On the undriven side of a welding positioner, a hollow pedestal carries the tilt axis, and this is its inner wall. A 50 mm shaft passes through it to a flanged bearing behind, which has four M12 x 30 screws on a 111 mm square, 16 mm ears and 2.5 mm washers, and brings about 2 kN; the wall stands on a foot plate 339 mm below the axis, and a 4 mm sheet is wrapped round its edge. When upright, the work table's back hangs 182 mm beside the axis and reaches 156 mm below it, and must pass the sheet by 25 mm; 120 a year.

The swinging table limits the width and the bearing sets the thickness. The wall is an arch of S235 with a crown radius of 133 mm and flanks that lean out to 348 mm at the foot. At 156 mm below the axis it is 152 mm wide each side; with the sheet that makes 156, so the table passes by just over 25 mm. At 12 mm thick it takes all 11.5 mm of thread that the bearing's screws offer, and no tip stands out toward the moving cradle. A 56 mm hole leaves 3 mm round the shaft. The outline is laser-cut, but the four threads are made in the welded pedestal, measured from its milled foot, so that welding can't shift the axis.

CAD program (CadQuery, mm):

```python
"""Idler wall."""

import math
import cadquery as cq


def polar(r, angle):
    return r * math.cos(math.radians(angle)), r * math.sin(math.radians(angle))


def corners_of(wide, deep):
    return [(i * wide / 2, k * deep / 2) for i in (-1, 1) for k in (-1, 1)]


SKIM = 2  # what is milled off a weldment's seats once it is welded


class POSITIONER:
    axis = 440
    tube = (60, 4)
    plate = 15
    deck = 2 * plate + tube[0]


# on the mill, three tie screws pass through both walls of the driven pedestal; this wall has no holes for them
class PEDESTAL:
    crown = 137
    half = 178
    wrap = 4
    foot = (436, 13)
    inner = 12
    drop = POSITIONER.axis - (POSITIONER.deck - SKIM) - foot[1]


class TRUNNION:  # for a UCF210 flanged bearing
    d = 50
    bolts = corners_of(111, 111)


def pedestal_flank(inset):
    """Foot and upper end of a pedestal's straight flank, from the tilt axis."""
    lean = math.degrees(math.acos(PEDESTAL.crown / math.hypot(PEDESTAL.half, PEDESTAL.drop)) - math.atan2(PEDESTAL.drop, PEDESTAL.half))
    return (PEDESTAL.half - inset / math.cos(math.radians(lean)), -PEDESTAL.drop), polar(PEDESTAL.crown - inset, lean)


def pedestal_wall(t):
    foot, knee = pedestal_flank(PEDESTAL.wrap)
    return (
        cq.Workplane("XY")
        .moveTo(-foot[0], foot[1])
        .lineTo(*foot)
        .lineTo(*knee)
        .threePointArc((0, math.hypot(*knee)), (-knee[0], knee[1]))
        .close()
        .extrude(t)
    )


result = (
    pedestal_wall(PEDESTAL.inner)
    .copyWorkplane(cq.Workplane("XY", origin=(0, 0, PEDESTAL.inner)))
    .pushPoints([(0, 0)])
    .hole(TRUNNION.d + 6)
    .copyWorkplane(cq.Workplane("XY", origin=(0, 0, PEDESTAL.inner)))
    .pushPoints(TRUNNION.bolts)
    .hole(12)
)
```
